A breaker's switching mechanism is built as a unit between two plates and then lowered into the case. Design the right-hand plate. X is from the mechanism's middle plane, Y along the breaker, Z from its back.

- Inner face at X 9.7. The case wall is at X 11.0 at the floor and 11.4 at mid-height.
- Case floor at Z 3, cover at Z 62, end walls at Y -35.5 and 19.
- A 10 mm crossbar at (Y -8, Z 19) turns through it, and is already in place when the plates go on.
- A 6 mm trip bar crosses at (Y -33, Z 32), and must turn clear of the plate.
- Studs with 2.8 mm ends: handle pivot (2, 32) and kicker (14, 44.7).
- Pins with 2.2 mm ends: (-22.5, 47), (14, 38.2), (-19.0, 34.5), (-30.5, 46) and (-31.5, 52).
- Two M3 screws come up through the floor at X 5, Y -16.9 and 0.9.
- Worst load: 600 N at the handle pivot, when the handle is forced against welded contacts.

We need 40,000 a year.

The plate carries seven studs and pins in a gap barely over a millimetre wide at the floor, so it is 1.2 mm sheet, pierced and bent in a progressive die. S355 suits the load: the countersink at the handle pivot leaves 0.8 mm of straight hole, and even on that alone the bearing pressure is 600 N / (2.8 x 0.8) = 268 MPa, under the yield of 355 MPa.

With its outer face at X 10.9, only 0.1 mm is left to the case wall at the floor, and less than 0.5 mm beside the studs and pins. Rivet heads can't stand proud there, so the holes for studs and pins are countersunk on the outside, and their ends are riveted flush.

The crossbar is in place first, so the plate straddles it with an open fork 10.8 mm wide, 0.4 mm clear all round. That leaves two legs, each ending in a foot 7 mm wide, bent inward over the floor. The sheet alone is too thin for an M3 thread, so each foot has a 1 mm collar, which gives 2.2 mm of thread.

The part in build123d (millimetres):

```python
"""Side plate. The right one. It stands astride the crossbar on two feet, which are screwed to the base from behind."""

import math
from build123d import *

def turned(point, angle, about=(0, 0)):
    """A point of a lever, given from its pivot, once the lever has turned by angle and its pivot lies at about."""
    c, s = math.cos(math.radians(angle)), math.sin(math.radians(angle))
    return (about[0] + c * point[0] - s * point[1], about[1] + s * point[0] + c * point[1])


def heading(a, b):
    return math.degrees(math.atan2(b[1] - a[1], b[0] - a[0]))


FLOOR = 3
BAY_W = 22.8
CROSSBAR_AT = (-8, 19)
JOURNAL_D = 10
LINK_T = 1.5
SIDE_T = 1.2
PIN_D = 3
SIDE_X = 9.7
STUD_TENON = 2.8
PIN_TENON = 2.2
RIVET_SINK = 0.4
CRADLE_AT = (14, 38.2)
YOKE_AT = (2, 32)
SIDE_Y, SIDE_TOP, FORK_W, FOOT_W, FOOT_TOE, FOOT_SCREW_X, FOOT_COLLAR = (-35, 18.5), 61.5, JOURNAL_D + 0.8, 7, 2, 5, 1
FOOT_Y = [CROSSBAR_AT[0] + side * (FORK_W + FOOT_W) / 2 for side in (-1, 1)]
KICKER_AT = (14, 44.7)
LATCH_AT = (-22.5, 47)
LATCH_T = 1.2
LATCH_FACE = -2.9
LATCH_TONGUE = -13.9
TOE_L, TOE_BEND = 3.6, 10  # of the latch, whose toe rests against the pin at STOP_PIN_AT
TOE_AT = (LATCH_FACE - LATCH_T / 2, LATCH_TONGUE + TOE_L)
LATCH_REST = 23.5
STOP_PIN_AT = turned(turned(((LATCH_T + PIN_D) / 2, 1.4 - TOE_L), -TOE_BEND, TOE_AT), LATCH_REST, LATCH_AT)
COIL_PIN_AT, TIE_PIN_AT = (-30.5, 46), (-31.5, 52)
FRAME_PINS = [CRADLE_AT, STOP_PIN_AT, COIL_PIN_AT, TIE_PIN_AT]
SIDE_HOLES = [(YOKE_AT, STUD_TENON), (KICKER_AT, STUD_TENON), *[(at, PIN_TENON) for at in (LATCH_AT, *FRAME_PINS)]]
CUT = Mode.SUBTRACT


def oblong(w, h, at=(0, 0), r=0):
    with BuildSketch() as sketch:
        with Locations(at):
            RectangleRounded(w, h, r) if r else Rectangle(w, h)
    return sketch.sketch


def discs(d, *places):
    with BuildSketch() as sketch:
        with Locations(*(places or [(0, 0)])):
            Circle(d / 2)
    return sketch.sketch


def outline(points, r=0):
    """A polygon with corners of radius r; a third number gives a corner a radius of its own."""
    if sum(a[0] * b[1] - a[1] * b[0] for a, b in zip(points, [*points[1:], points[0]])) < 0:
        points = points[::-1]
    with BuildSketch() as sketch:
        Polygon(*[p[:2] for p in points], align=None)
        for p in points:
            if radius := p[2] if len(p) > 2 else r:
                fillet(sketch.vertices().sort_by_distance((p[0], p[1], 0))[0], radius)
    return sketch.sketch


def folded(path, t, r):
    """The edge view of a strip of thickness t that is bent along the middle line path, with inside radius r."""
    left, right = [], []
    for k, p in enumerate(path):
        before = heading(path[k - 1], p) if k else heading(p, path[1])
        turn = (heading(p, path[k + 1]) - before + 180) % 360 - 180 if 0 < k < len(path) - 1 else 0
        aside = t / 2 / math.cos(math.radians(turn / 2))
        left.append((*turned((0, aside), before + turn / 2, p), turn and (r if turn > 0 else r + t)))
        right.append((*turned((0, -aside), before + turn / 2, p), turn and (r + t if turn > 0 else r)))
    return outline(right + left[::-1])


def pad(sketch, start, end, draft=0, mode=Mode.ADD, plane=Plane.XY):
    """Extrudes a sketch from one height over the plane to another; with draft it narrows on the way."""
    foot = Plane(plane.offset(start).origin, z_dir=plane.z_dir * (end - start))
    solids = extrude(plane.offset(start) * sketch, abs(end - start), dir=foot.z_dir, mode=Mode.PRIVATE).solids()
    if draft:
        solids = [solid.draft(solid.faces().sort_by(Axis(foot.origin, foot.z_dir))[1:-1], foot, draft) for solid in solids]
    add(solids, mode=mode)


def across(sketch, width, x=0, mode=Mode.ADD):
    """Extrudes a side view, drawn as (Y, Z), over a width about x."""
    extrude(Plane.YZ.offset(x - width / 2) * sketch, width, dir=(1, 0, 0), mode=mode)


def tapped_collar(at, d, z, t, height, plane=Plane.XY):
    """A collar drawn up from a sheet that lies on z, and tapped through."""
    pad(discs(d + abs(t), at), z + t, z + t + height, plane=plane)
    pad(discs(d, at), z, z + t + height, mode=CUT, plane=plane)


def rivet_seat(face, d):
    """A countersunk hole through the sheet under that face."""
    with Locations(face):
        CounterSinkHole(d / 2, d / 2 + RIVET_SINK, LINK_T, 90)


(y0, y1), x, sole = SIDE_Y, SIDE_X + SIDE_T / 2, FLOOR + SIDE_T / 2
rear, front = FOOT_Y[0] - FOOT_W / 2, FOOT_Y[1] + FOOT_W / 2
with BuildPart() as plate:
    pad(folded([(x, SIDE_TOP), (x, sole), (FOOT_TOE, sole)], SIDE_T, SIDE_T), -y1, -y0, plane=Plane.XZ)
    fork = discs(FORK_W, CROSSBAR_AT) + oblong(FORK_W, CROSSBAR_AT[1], (CROSSBAR_AT[0], CROSSBAR_AT[1] / 2))
    side_view = outline([(front, 0), (front, 22, 4), (y1, 35), (y1, SIDE_TOP), (y0, SIDE_TOP), (y0, 43), (rear, 24, 4), (rear, 0)], 1)
    across(side_view - fork, BAY_W, mode=Mode.INTERSECT)
    fillet(plate.edges().filter_by(Axis.Z).group_by(Axis.X)[0], 1)
    for at, d in SIDE_HOLES:
        rivet_seat(Plane((SIDE_X + SIDE_T, *at), z_dir=(1, 0, 0)), d)
    for y in FOOT_Y:
        tapped_collar((FOOT_SCREW_X, y), 3, FLOOR, SIDE_T, FOOT_COLLAR)

result = plate.part
```
